All the load of a robot's upper body passes through this part into the lift column. Datum is the column's axis and the top of its tube; x points to the robot's side.

The tube is 100 mm wide, with M6 ports at (±37.5, ±37.5). On each side stands a frame plate, its inner face at x = ±71.2 mm and 4.8 mm thick, with a 9.5 mm shoulder plate outside it. Through both, 6.35 mm above the datum, come M5 screws at y = ±51 mm. At the same height the shoulder plate has blind 6 mm reamed holes at y = ±61 mm; the frame is only drilled with clearance there.

Each shoulder motor can twist its plate with 123 N m about the x axis. A 7 mm cable in a grommet for a 20 mm hole comes up at (18, 34). Build quantity: 100 a year.

The shoulder's torque decides the design. I don't trust two M5 screws to hold 123 N m by friction, so two pins in each side edge take it, 122 mm apart: 123 / 0.122 = 1,010 N a pin.

Each pin stands 10 mm deep in a tight 5.99 mm hole. The mean pressure is 17 MPa. Because the pin must bridge the frame plate, it rises to about 140 MPa at the mouth. Aluminium 6061-T6 bears that. The 12.7 mm plate leaves only 3.35 mm above and below the pin, so this edge needs a test at peak torque.

The plate is milled to 142.5 x 138 mm, so its edges meet both frames and 8 mm remains beyond each pin's centre. The middle 82 mm of each side edge is cut back by 9 mm, leaving a land at either end for screw and pin.

Four 6.6 mm holes take the M6 screws into the tube, and a 20 mm hole takes the grommet. The edge holes are drilled in a jig, and those for the pins are reamed.

The model, in build123d:

```python
"""Cap plate. The origin lies on the column's axis at floor level; the top of the tube is at z = CAP_PLATE_Z, 1380.65 up."""

from dataclasses import dataclass, replace
from build123d import *

SHEET_5 = 4.76
SHEET_10 = 9.53
SHEET_13 = 12.7
CAP, BUTTON, SUNK, LOW = "ISO4762", "ISO7380", "ISO10642", "DIN7984"  # screws and set screws in drives and frames get thread locker
PITCH = {3: 0.5, 4: 0.7, 5: 0.8, 6: 1.0, 8: 1.25}
TAP_DRILL = {3: 2.5, 4: 3.3, 5: 4.2, 6: 5.0, 8: 6.8}
CLEARANCE = {3: 3.4, 4: 4.5, 5: 5.5, 6: 6.6, 8: 9.0}
COUNTERBORE = {3: 6.5, 4: 7.8, 5: 9.8, 6: 11.0}
SCREW_LENGTHS = (5, 6, 8, 10, 12, 14, 16, 18, 20, 22, 25, 30, 35, 40)
HEADS = {  # diameter, height, key
    CAP: {3: (5.5, 3, 2.5), 4: (7, 4, 3), 5: (8.5, 5, 4), 6: (10, 6, 5), 8: (13, 8, 6)},
    BUTTON: {3: (5.7, 1.65, 2), 4: (7.6, 2.2, 2.5), 5: (9.5, 2.75, 3), 6: (10.5, 3.3, 4)},
    SUNK: {3: (6.72, 1.86, 2), 4: (8.96, 2.48, 2.5), 5: (11.2, 3.1, 3)},
    LOW: {4: (7, 2.8, 2.5)},
}
RIGHT = (1, 0, 0)
BACK = (0, 1, 0)
UP = (0, 0, 1)
SIDES = (1, -1)
ABOVE, BELOW = (Align.CENTER, Align.CENTER, Align.MIN), (Align.CENTER, Align.CENTER, Align.MAX)
HERE = Location()


def facing(point, way=UP, across=None):
    """The place at a point whose z runs along way, and whose x runs along across."""
    return Plane(point, x_dir=across or (BACK if abs(way[0]) == 1 else UP if way[0] else RIGHT), z_dir=way).location


def corners(x, y):
    return [(x, y), (-x, y), (-x, -y), (x, -y)]


@dataclass(frozen=True)
class Screws:
    """A set of like screws. Each seat lies under a head, z outward; the thread begins grip below it."""
    kind: str
    d: int
    length: int
    grip: float
    seats: list

    def at(self, *places):
        return replace(self, seats=[place * seat for place in places for seat in self.seats])


def screws_into(kind, d, grip, points, z=0, way=UP):
    """Screws into a face at height z: the longest that enter by 1.8 diameters at most."""
    length = max(n for n in SCREW_LENGTHS if n <= grip + 1.8 * d)
    return Screws(kind, d, length, grip, [facing((x, y, z + grip * way[2]), way) for x, y in points])


COLUMN_Y = -65
COLUMN = Pos(0, COLUMN_Y, 0)
INNER_PORT = 37.5
SHOULDER_Z = 1457
FRAME_X = 76  # outer faces of the side frames
MOUNT_SCREW_Y = 51
MOUNT_SCREW_Z = 70
MOUNT_X = FRAME_X + SHEET_10
CAP_PLATE_Z = SHOULDER_Z - MOUNT_SCREW_Z - SHEET_13 / 2
CAP_PLATE_SCREWS = screws_into(CAP, 6, SHEET_13, corners(INNER_PORT, INNER_PORT), CAP_PLATE_Z)
MOUNTS = {s: facing((s * MOUNT_X, COLUMN_Y, SHOULDER_Z), (s, 0, 0), (0, s, 0)) for s in SIDES}
MOUNT_FOOT_SCREWS = Screws(SUNK, 5, 25, SHEET_10 + SHEET_5, [Pos(s * MOUNT_SCREW_Y, -MOUNT_SCREW_Z) for s in SIDES])
MOUNT_DOWEL_L = 20
MOUNT_DOWEL_TIGHT = 5.99
MOUNT_DOWEL_Y, MOUNT_DOWEL_EDGE = 61, 8
MOUNT_DOWELS = [Pos(s * MOUNT_DOWEL_Y, -MOUNT_SCREW_Z, -MOUNT_FOOT_SCREWS.grip) for s in SIDES]
GROMMET_HOLE = 20
TRUNK_GROMMET = Pos(18, 34, CAP_PLATE_Z + SHEET_13)


def rod(d, z0, z1, places=(HERE,), mode=Mode.ADD):
    with Locations(*places), Locations((0, 0, min(z0, z1))):
        Cylinder(d / 2, abs(z1 - z0), align=ABOVE, mode=mode)


def bore(d, z0, z1, places=(HERE,)):
    rod(d, z0, z1, places, Mode.SUBTRACT)


def drilled(d, depth, places):
    """Blind holes below each place, which end in the drill's point."""
    for place in places:
        turned((0, 0), (d, 0), (d, -depth), (0, -depth - 0.3 * d), place=place, mode=Mode.SUBTRACT)


def outline(points, plane=Plane.XY, inset=0):
    """A sketch through corners (u, v) or (u, v, radius), drawn in by inset."""
    with BuildSketch(plane) as sketch:
        flat = [p[:2] for p in points]
        area = sum(a[0] * b[1] - a[1] * b[0] for a, b in zip(flat, flat[1:] + flat[:1]))
        Polygon(*(flat if area > 0 else flat[::-1]), align=None)
        for u, v, radius in (p for p in points if len(p) > 2):
            fillet(sketch.vertices().sort_by_distance((u, v, 0))[0], radius)
        if inset:
            offset(amount=-inset, kind=Kind.INTERSECTION)
    return sketch.sketch


def turned(*points, place=HERE, mode=Mode.ADD):
    """Revolves the corners (diameter, z) about a place's z; a third number chamfers that corner."""
    spots, profile = [Vector(p[0] / 2, p[1]) for p in points], []
    for k, (point, spot) in enumerate(zip(points, spots)):
        neighbours = (spots[k - 1], spots[(k + 1) % len(spots)])
        profile += [spot + (n - spot).normalized() * point[2] for n in neighbours] if len(point) > 2 else [spot]
    revolve(outline([(p.X, p.Y) for p in profile], Plane(place * Plane.XZ.location)), Axis(place), mode=mode)


def clearance_holes(screws, sunk=0, past=0):
    """Through holes for a set of screws, with countersinks, or with counterbores that reach sunk above the seats."""
    bore(CLEARANCE[screws.d], 0, -screws.grip - past, screws.seats)
    head = HEADS[screws.kind][screws.d][0]
    if screws.kind == SUNK:
        with Locations(*screws.seats):
            Cone(0.5, head / 2, head / 2 - 0.5, align=BELOW, mode=Mode.SUBTRACT)
    if sunk:
        bore(head if screws.kind == SUNK else COUNTERBORE[screws.d], 0, sunk, screws.seats)


def tapped_holes(screws, through=0):
    """Threads for a set of screws: blind, or through a wall of that thickness."""
    end = screws.grip + through if through else screws.length + 2 * PITCH[screws.d]
    bore(screws.d, -screws.grip, -end, screws.seats)
    if not through:
        bore(TAP_DRILL[screws.d], -end, -end - 2 * PITCH[screws.d], screws.seats)


with BuildPart() as plate:
    with BuildSketch(Plane.XY.offset(CAP_PLATE_Z)):
        RectangleRounded(2 * (FRAME_X - SHEET_5), 2 * (MOUNT_DOWEL_Y + MOUNT_DOWEL_EDGE), 3)
        with Locations(*[(s * FRAME_X, 0) for s in SIDES]):
            RectangleRounded(28, 82, 7, mode=Mode.SUBTRACT)
        with Locations((TRUNK_GROMMET.position.X, TRUNK_GROMMET.position.Y)):
            Circle(GROMMET_HOLE / 2, mode=Mode.SUBTRACT)
    extrude(amount=SHEET_13)
    clearance_holes(CAP_PLATE_SCREWS)
    tapped_holes(MOUNT_FOOT_SCREWS.at(*MOUNTS.values()).at(COLUMN.inverse()))
    drilled(MOUNT_DOWEL_TIGHT, MOUNT_DOWEL_L / 2, [COLUMN.inverse() * mount * at for mount in MOUNTS.values() for at in MOUNT_DOWELS])

result = plate.part
```
